The front member of a ring round a drone's two batteries has three jobs: to act as a strut, to stop the batteries sliding forward, and to hold their two power connectors. Take the craft's centre as datum, with the front toward -y. It rests on corner plates with M3 nuts at (±76, -116). The batteries' front faces are at y = -105, with 3 mm of foam before them. The connectors hang at (±22, -126.5); each body is 21 x 10 mm, with ears resting on top and M3 holes 32 mm apart across the craft. In flight the strut load is about 0.18 kN, and a hand pushes each plug down with 60 N. 300 a year.

A strut that must also resist a downward push wants an angle section. I cut it by laser and bend it once, in 5052-H32, which takes the R1.6 bend.

It is 162 mm long, with a top web 13 mm wide and a flange 10 mm deep. The flange's face stands at y = -108, so the foam fills the gap to the batteries. The screws pass through 3.4 mm holes in the web.

In front, a ledge 88 mm long and 11 mm wide carries the connectors. Two notches of 21.5 mm let their bodies hang through, and what remains is three fingers with 4.2 mm holes for clinch nuts under the ears. The push acts 10.5 mm in front of the screws, so it twists the rail as well as bending it. For that I choose 1.52 mm sheet. I still estimate 165 MPa, close to yield, so it needs a test.

CAD program (CadQuery, mm):

```python
"""Front rail. y = 0 is the flange's face, at y = -108 from the craft's centre; z = 0 is the web's underside, which rests on the corner plates."""

import cadquery as cq

M3_HOLE = 3.4
BRACKET_T, BEND_R = 1.52, 1.6
FRONT_T = BRACKET_T  # the front rail also takes the hand's force on the packs' plugs
CLINCH = {3: (4.2, 6.3, 1.5), 4: (5.4, 7.9, 2)}  # self-clinching nuts: hole, body, height
CORNER_R = 3
RAIL_PITCHES = (172, 152)
RAIL_W, RAIL_H, RAIL_LINE, RAIL_END = 13, 10, 8, 5
XT90_X = 22
XT90_W = 21
EAR_PITCH = 32
LEDGE_L = 88
LEDGE_W = 11
LEAD = 0.5  # a notch is this much wider than the connector's body
LEDGE_Y = -RAIL_W - LEDGE_W / 2
EARS = [(side * XT90_X + end * EAR_PITCH / 2, LEDGE_Y) for side in (1, -1) for end in (1, -1)]

pitch = RAIL_PITCHES[1]
thickness = FRONT_T

# The bent strip: web, bend and flange
rail = (
    cq.Workplane("YZ")
    .moveTo(-RAIL_W, 0)
    .lineTo(-BEND_R - thickness, 0)
    .tangentArcPoint((-thickness, -BEND_R), relative=False)
    .lineTo(-thickness, thickness - RAIL_H)
    .lineTo(0, thickness - RAIL_H)
    .lineTo(0, -BEND_R)
    .tangentArcPoint((-BEND_R - thickness, thickness), relative=False)
    .lineTo(-RAIL_W, thickness)
    .close()
    .extrude(pitch / 2 + RAIL_END, both=True)
)

# The ledge has a notch for each pack's receptacle.
notches = (
    cq.Workplane("XY")
    .pushPoints([(XT90_X, LEDGE_Y), (-XT90_X, LEDGE_Y)])
    .rect(XT90_W + LEAD, LEDGE_W)
    .extrude(thickness)
)
ledge = cq.Workplane("XY").center(0, LEDGE_Y).rect(LEDGE_L, LEDGE_W).extrude(thickness).cut(notches)


def is_corner(edge):
    """The web's and the ledge's corners, but not the notches' inner ones."""
    c = edge.Center()
    return c.y < 1 - RAIL_W and (abs(c.x) > LEDGE_L / 2 - 1 or c.y < LEDGE_Y)


rail = rail.union(ledge).edges("|Z").filter(is_corner).fillet(CORNER_R)

screw_holes = (
    cq.Workplane("XY")
    .pushPoints([(pitch / 2, -RAIL_LINE), (-pitch / 2, -RAIL_LINE)])
    .circle(M3_HOLE / 2)
    .extrude(thickness)
)
nut_holes = cq.Workplane("XY").pushPoints(EARS).circle(CLINCH[3][0] / 2).extrude(thickness)

result = rail.cut(screw_holes).cut(nut_holes)
```
